- Carries a slide's toothed pulley and takes 0.55 N m from a motor that must feel none of the belt's pull.
- Places in mm along the axis from the belt's middle, motor side negative.
- Pulley: bore 8, from −9 to +15; M3 set screws at +12, one on a flat.
- Motor-side bearing: 15 × 21 × 4, from −21 to −17, inner ring 16.8 outside. It stops the shaft moving inward.
- Far bearing: 6 × 19 × 6, from 15.9 to 21.9, pressed into the frame until it meets the shaft; an M4 end screw clamps it.
- Motor shaft: 5 across, ending at 0. Its 12 mm coupling hub starts at −21.6. The coupling disc ends at −12.95 with a tongue 3 wide, 2 high and 11.9 long.
- Misalignment up to 0.25.
- Belt pull 110 N at 0, up to 417 rpm.
- 800 a year.

Coupling and motor shaft both reach into the space that the shaft needs, so the shaft is hollow at that end. It is turned from 7075-T6, strong enough for 1 mm walls. Journals, shoulders and pulley seat come from one chucking, so they run true.

The cup is 15 mm outside and 13 mm inside, 0.5 mm clear of the coupling all round. A slot in its floor, 3 × 12.8 mm and 2 mm deep, takes the tongue and lets it slide about 0.4 mm each way. A 6 mm bore runs on to +1 mm, clear of the motor shaft.

That bore leaves a 1 mm wall under the pulley. Each bearing carries about 55 N, so bending there is 55 × 19 / 34 mm³ = 31 MPa.

A 16.6 mm collar on the cup's rim bears on the near inner ring only and locates the shaft. The far end has a shoulder, a 6 mm journal and the M4 thread.

CAD program (FreeCAD, mm):

```python
"""Drive shaft. It carries the belt's pull in two bearings of its own. The slot in its cup's floor takes the Oldham disc's tongue, so the motor gives only torque.
The collar locates it from the motor's wall and keeps the slot on the tongue."""

import math
import FreeCAD as App
import Part
from FreeCAD import Vector

M4, M4_PITCH = 4, 0.7
LEAD_IN = 0.3
BODY_W = 40
BEARING_BORE = 6
BEARING_W = 6
BEARING_FLANGE_T = 1.5
SHAFT_D, SHAFT_PLAY = 8, 0.03
SHOULDER_Y = BODY_W / 2 + BEARING_FLANGE_T - BEARING_W
SHAFT_END_Y = SHOULDER_Y + BEARING_W - 0.2
FLOAT = 0.4  # room under the far bearing's flange, for the frame's varying width
DRIVE_END = (SHOULDER_Y + FLOAT, SHAFT_END_Y + FLOAT)
END_THREAD, END_DRILL = 7.5, 10.5
FLAT_DEEP, FLAT_L = 0.5, 5
PULLEY_FACE = 16
PULLEY_FLANGE_T = 1
HUB_L = 6
HUB_Y = -PULLEY_FACE / 2 - PULLEY_FLANGE_T - HUB_L
SET_SCREW_Y = HUB_Y + HUB_L / 2  # the sign is turned below: this pulley's hub is on the far side, its set screws at +12
CUP_D, CUP_BORE, SHAFT_WAY, SHAFT_WAY_Y = 15, 13, 6, 1  # the motor's shaft runs free in its way
CUP_BEARING_W = 4
CUP_SEAT_DEEP = 3
COLLAR_D, COLLAR_T, COLLAR_EDGE = 16.6, 0.6, 0.1  # on the cup's rim; it bears on the 6702ZZ's inner ring only
OLDHAM_Y = -21.6
OLDHAM_HUB = 7
OLDHAM_DISC = 1.5
OLDHAM_GAP = 0.15
TONGUE_W, TONGUE_H, TONGUE_WAY = 3, 2, 12.8  # the disc slides 0.4 each way
CUP_BEARING_Y = CUP_SEAT_DEEP - CUP_BEARING_W - BODY_W / 2
CUP_Y, CUP_END_Y = CUP_BEARING_Y - COLLAR_T, HUB_Y + HUB_L
DISC_Y = OLDHAM_Y + OLDHAM_HUB + OLDHAM_GAP
CUP_FLOOR_Y = DISC_Y + OLDHAM_DISC + OLDHAM_GAP


def drill_point(d):
    """Height of a 118 degree drill's point."""
    return d / 2 / math.tan(math.radians(59))


def blind_hole(d, depth, top=0.0, way=-1):
    """Half section (r, z) of a drilled hole, from its mouth to its point."""
    return [(d / 2, top), (d / 2, top + way * depth), (0, top + way * (depth + drill_point(d)))]


def journal(shoulder, tip):
    """Half section of a shaft's end: shoulder, 6 mm bearing journal and M4 hole."""
    r, seat, core = (SHAFT_D - SHAFT_PLAY) / 2, BEARING_BORE / 2, M4 - M4_PITCH
    return [(r, shoulder - LEAD_IN), (r - LEAD_IN, shoulder), (seat, shoulder), (seat, tip - LEAD_IN), (seat - LEAD_IN, tip),
            (M4 / 2, tip), (M4 / 2, tip - END_THREAD), *blind_hole(core, END_DRILL - END_THREAD, tip - END_THREAD)]


r, cup, bore, collar = (SHAFT_D - SHAFT_PLAY) / 2, CUP_D / 2, CUP_BORE / 2, COLLAR_D / 2
profile = [*blind_hole(SHAFT_WAY, SHAFT_WAY_Y - CUP_FLOOR_Y, CUP_FLOOR_Y, 1)[::-1],
           (bore, CUP_FLOOR_Y), (bore, CUP_Y + LEAD_IN), (bore + LEAD_IN, CUP_Y),
           (collar - COLLAR_EDGE, CUP_Y), (collar, CUP_Y + COLLAR_EDGE), (collar, CUP_BEARING_Y), (cup, CUP_BEARING_Y),
           (cup, CUP_END_Y - LEAD_IN), (cup - LEAD_IN, CUP_END_Y), (r, CUP_END_Y), *journal(*DRIVE_END)]
points = [Vector(x, 0, z) for x, z in profile]
shaft = Part.Face(Part.makePolygon(points + points[:1])).revolve(Vector(0, 0, 0), Vector(0, 0, 1), 360)

w, end, tip = TONGUE_W / 2, (TONGUE_WAY - TONGUE_W) / 2, TONGUE_WAY / 2
a, b = Vector(w, -end, CUP_FLOOR_Y), Vector(w, end, CUP_FLOOR_Y)
c, d = Vector(-w, end, CUP_FLOOR_Y), Vector(-w, -end, CUP_FLOOR_Y)
slot = Part.Wire([
    Part.LineSegment(a, b).toShape(),
    Part.Arc(b, Vector(0, tip, CUP_FLOOR_Y), c).toShape(),
    Part.LineSegment(c, d).toShape(),
    Part.Arc(d, Vector(0, -tip, CUP_FLOOR_Y), a).toShape(),
])
shaft = shaft.cut(Part.Face(slot).extrude(Vector(0, 0, TONGUE_H)))

flat = Part.makeBox(SHAFT_D, SHAFT_D, FLAT_L,
                    Vector(-SHAFT_D / 2, FLAT_DEEP - SHAFT_D / 2 - SHAFT_D, -SET_SCREW_Y - FLAT_L / 2))
shaft = shaft.cut(flat)

result = shaft
Part.show(result)
```
